This is the spine of a robot waiter. It stands on a welded foot plate (z = 0 at the plate's top) and ends at z = 724 under a plate that carries a 2.5 kg head. Arm stubs are welded to its left and right sides, centred at z = 558, and a 4 mm ring plate round it at z = 208.

Worst load, through the stubs: 250 N down at 448 mm ahead of the column's axis, from a guest leaning on the tray, plus 80 N of dishes at 302 ahead. The tray must not sag visibly.

A cable loom 25 in diameter runs up beside it, its centre 38 to the left and 34 ahead of the axis. Two loom clips, each held by an M4 screw, go on the front face at z = 128 and 408. One per robot, 120 a year.

The lean and the dishes give 250 x 448 + 80 x 302 = 136 N m, nearly constant from the stubs down. Square tube gives flat sides for the stubs and a flat front for the clips, which round tube would not.

I take 40 x 40 x 4 in S235, which welds easily. Its section modulus at the clip holes is about 5400 mm3, so the stress is 25 MPa. Stiffness matters more: the bend over 558 mm lowers the tray's edge by about 1.4 mm, which nobody will see. The tube's corner stays about 13 clear of the loom.

The 4 mm wall also takes the two M4 threads directly, so no nuts are needed inside a closed tube. The piece is stock tube sawn to 724, with two holes drilled and tapped.

CAD program (CadQuery, mm):

```python
"""Column."""

import cadquery as cq

TUBE = 40
TUBE_T = 4
DECK_Z = 20
DECK_T = 6
UPPER_T = 4
PILLAR_L = 144
DECK_TOP = DECK_Z + DECK_T
MIDDLE_Z = DECK_TOP + PILLAR_L
MIDDLE_TOP = MIDDLE_Z + UPPER_T
UPPER_Z = MIDDLE_TOP + PILLAR_L
UPPER_TOP = UPPER_Z + DECK_T
FOOT_T = 8
TUBE_R = 6
NECK_PLATE_Z = 1056
COLUMN_Z = UPPER_TOP + FOOT_T
LOOM_CLIPS = (460, 740)


def tube(length):
    outer = cq.Workplane("XY").rect(TUBE, TUBE).extrude(length).edges("|Z").fillet(TUBE_R)
    bore = (
        cq.Workplane("XY")
        .rect(TUBE - 2 * TUBE_T, TUBE - 2 * TUBE_T)
        .extrude(length)
        .edges("|Z")
        .fillet(TUBE_R - TUBE_T)
    )
    return outer.cut(bore)


def column_holes():
    return [(0, z - COLUMN_Z) for z in LOOM_CLIPS]


column = (
    tube(NECK_PLATE_Z - COLUMN_Z)
    .copyWorkplane(cq.Workplane("XZ", origin=(0, -TUBE / 2, 0)))
    .pushPoints(column_holes())
    .hole(4, 2 * TUBE_T)
)

result = column
```
